The rear bearing of a motor shaft must not move endwise, or the encoder behind it fails. Hold its outer ring in the shield.

Datum is the bearing's front face, forward positive. The outer ring is 52 across; the inner ring's shoulder is 33.6 and turns at up to 4,200 rpm. The aluminium shield has a recess 66.3 across around the bearing, its floor at -0.2 and its rim at +1.8, with a 0.5 chamfer at the mouth. A 6.5 hole through the shield, 34.6 from the axis, cuts into the recess; the winding thermistor's leads go back through it in a sleeving 3.2 thick. Four M3 screws come through the shield from behind on a 59 circle, and their tips reach +5.

The bearing's width may be 0.12 under size. Hung shaft down, rotor and pulley weigh about 85 N. It runs hot, in a closed dry space, at 3,000 motors a year.

Screws that come from behind need threads in front, so the retainer is also the nut: a flat ring with four M3 threads. At 5 thick it uses the screws to their tips, with 1.7 diameters of thread in S235.

Its outside is 66, so the recess centres it while the screws find their holes. The bore is 45, which covers 3.5 mm of the outer ring all round and clears the turning inner ring by 5.7. The ring stands 0.2 above the recess floor, and still 0.08 if the bearing is at its narrowest, so the clamp force always goes into the bearing.

The threads leave 2 mm of metal to the rim, and 1.5 at its rounded edges. That is enough for a share of 21 N each plus the tightening. It is laser cut, rounded at the rim, drilled and tapped in a jig, and zinc plated.

The thermistor's sleeving comes in to 33 from the axis, so it can lie against the ring's rim. Sharp edges there could chafe through it, so both are rounded by 0.5 before plating. The recess is straight up to +1.3, below its chamfer, which leaves 0.8 of straight rim to centre the ring.

CAD program (CadQuery, mm):

```python
"""Bearing retainer."""

import cadquery as cq

REAR_STOP_D = 45
RETAINER_D = 66
RETAINER_T = 5
RETAINER_PCD = 59
RIM_R = 0.5  # the thermistor's sleeving can lie against the rim

result = (
    cq.Workplane("XY")
    .circle(RETAINER_D / 2)
    .extrude(RETAINER_T)
    .edges("%CIRCLE")
    .fillet(RIM_R)
    .faces(">Z")
    .workplane(origin=(0, 0, RETAINER_T))
    .hole(REAR_STOP_D)
    .polarArray(RETAINER_PCD / 2, 45, 360, 4)
    .hole(3)
)
```
